Operators run this wafer spin coater from a sloping console on the cabinet's front. Design its shell; a separate floor closes it below.

Datum: the middle of its lower rear edge, on the cabinet's face.
- Screws, M4, come from inside the cabinet at x ±98 mm, z 32 and 152 mm.
- An opening in the cabinet's wall, x ±85 mm and z 37 to 205 mm, must be covered.
- The cabinet's right side is at x 110 mm. The deck is at z 280 mm, and the bench allows 150 mm forward.
- Touch panel: cut-out 178 × 122 mm, frame 190 × 134 mm, 32 mm deep.
- Rocker switch: hole 23 mm, frame 28 mm.
- Start button: hole 22.2 mm, head 31 mm.
- Both stand above the screen, on the right, and all three face an operator who looks down at the bench.
- Finger pressure; resist and solvents on gloves.
- Yearly need: 60.

The slope's length follows from what sits on it. Button head, 31 mm, and touch panel, 134 mm, with 6.5 mm above, 2.5 mm between and 14 mm below, add up to 188 mm. Laid at about 50°, that takes 122 mm of depth and 143 mm of height. With an 8 mm lip on top and a 75 mm front, the shell is 130 mm deep and 218 mm high, inside the room given.

It is 220 mm wide, which leaves 15 mm beside the panel's frame, and its top passes the wall's opening by 13 mm.

Slope, lip, front and sides are one laser-cut blank of 1.5 mm 304, folded to 3 mm outer radii. The corners are welded, ground and brushed, so gloves leave no resist in open seams.

At the rear, the sides turn in as 20 mm flanges with pressed-in M4 nuts. The screws come from inside, and none shows. Between the flanges 180 mm stays free, more than the opening needs.

The part in OpenSCAD (millimetres):

```openscad
// Console. Slope, lip, front and both sides from one blank; the corners are welded and ground.

$fn = 96;
eps = 0.01;

SHEET = 1.5;
BEND = 2 * SHEET;  // outer radius of every fold
FLANGE = 20;  // flanges at the back
FOOT_H = 15;
FOOT_NUT_H = 4;
BASE_T = 4;
BASE_Z = FOOT_H + FOOT_NUT_H;
FLOOR_Z = BASE_Z + BASE_T;
REAR_SCREW_IN = 12;  // from the console's sides
CONSOLE_W = 220;
CONSOLE_D = 130;
CONSOLE_H = 218;
CONSOLE_FRONT = 75;
CONSOLE_LIP = 8;
CONSOLE_FLANGE_H = 170;
CONSOLE_SCREW_Z = 115;  // middle between the screws, above the bench
CONSOLE_SCREW_PITCH = 120;
SLOPE = atan2(CONSOLE_H - CONSOLE_FRONT, CONSOLE_D - CONSOLE_LIP);
SLOPE_L = norm([CONSOLE_H - CONSOLE_FRONT, CONSOLE_D - CONSOLE_LIP]);
BEZEL_DOWN = 107;
CUTOUT_W = 178;
CUTOUT_H = 122;
CUTOUT_R = 1;
SWITCH_X = 26;
START_X = 68;
BUTTONS_DOWN = 22;
START_HOLE = 22.2;
CLINCH_SHANK = 5.4;  // M4
ROCKER_HOLE = 23;

half = CONSOLE_W / 2;
flat = half - BEND;
top = BEND * tan(SLOPE / 2);  // from the sharp corners to where the bends begin
foot = BEND * tan(45 - SLOPE / 2);
grow = SHEET - 0.1;  // the front and lip are wider than their bends

function arc(centre, radius, from, to, steps = 24) =
    [for (i = [0 : steps])
        let (a = from + (to - from) * i / steps)
        centre + radius * [cos(a), sin(a)]];

// In the console: z out of the slope, y up it
module on_slope() {
    translate([0, -CONSOLE_LIP, CONSOLE_H]) rotate([SLOPE, 0, 0]) children();
}

// Section of the front, slope and lip, as y and z
module strip_section() {
    front_bend = [BEND - CONSOLE_D, CONSOLE_FRONT - foot];
    lip_bend = [top - CONSOLE_LIP, CONSOLE_H - BEND];
    polygon(concat(
        [[-CONSOLE_D, 0]],
        arc(front_bend, BEND, 180, 90 + SLOPE),
        arc(lip_bend, BEND, 90 + SLOPE, 90),
        [[0, CONSOLE_H], [0, CONSOLE_H - SHEET]],
        arc(lip_bend, BEND - SHEET, 90, 90 + SLOPE),
        arc(front_bend, BEND - SHEET, 90 + SLOPE, 180),
        [[SHEET - CONSOLE_D, 0]]
    ));
}

// Section of a fold at the right side, with a flat of that length behind it
module fold_section(length) {
    centre = [flat, -BEND];
    polygon(concat(
        [[flat - length, 0]],
        arc(centre, BEND, 90, 0),
        [[half, -BEND - eps], [half - SHEET, -BEND - eps]],
        arc(centre, BEND - SHEET, 0, 90),
        [[flat - length, -SHEET]]
    ));
}

module strip() {
    translate([-flat, 0, 0]) rotate([90, 0, 90])
        linear_extrude(2 * flat) strip_section();
    // front
    translate([-flat - grow, -CONSOLE_D, 0])
        cube([2 * (flat + grow), SHEET, CONSOLE_FRONT - foot]);
    // lip
    translate([-flat - grow, top - CONSOLE_LIP, CONSOLE_H - SHEET])
        cube([2 * (flat + grow), CONSOLE_LIP - top, SHEET]);
}

module side() {
    // bend along the slope
    on_slope() translate([0, -top, 0]) rotate([90, 0, 0])
        linear_extrude(SLOPE_L - foot - top) fold_section(eps);
    translate([half - SHEET, 0, 0]) rotate([90, 0, 90])
        linear_extrude(SHEET) polygon([
            [-CONSOLE_D, 0],
            [-BEND, 0],
            [-BEND, CONSOLE_FLANGE_H + SHEET],
            [0, CONSOLE_FLANGE_H + SHEET],
            [0, CONSOLE_H],
            [BEND / sin(SLOPE) - CONSOLE_LIP, CONSOLE_H],
            [-CONSOLE_D, CONSOLE_FRONT - BEND / cos(SLOPE)]
        ]);
    // flange at the back
    linear_extrude(CONSOLE_FLANGE_H) fold_section(FLANGE - BEND);
}

// Through hole in a sheet whose outer face is at z = 0
module hole(d) {
    translate([0, 0, -SHEET - eps]) cylinder(d = d, h = SHEET + 2 * eps);
}

module console() {
    difference() {
        union() {
            strip();
            side();
            mirror([1, 0, 0]) side();
        }
        on_slope() {
            translate([0, -BEZEL_DOWN, -SHEET - eps])
                linear_extrude(SHEET + 2 * eps)
                    offset(r = CUTOUT_R)
                        square([CUTOUT_W - 2 * CUTOUT_R, CUTOUT_H - 2 * CUTOUT_R], center = true);
            translate([SWITCH_X, -BUTTONS_DOWN, 0]) hole(ROCKER_HOLE);
            translate([START_X, -BUTTONS_DOWN, 0]) hole(START_HOLE);
        }
        for (i = [-1, 1], j = [-1, 1])
            translate([i * (half - REAR_SCREW_IN), 0,
                       CONSOLE_SCREW_Z - FLOOR_Z + j * CONSOLE_SCREW_PITCH / 2])
                rotate([-90, 0, 0]) hole(CLINCH_SHANK);
    }
}

console();
```
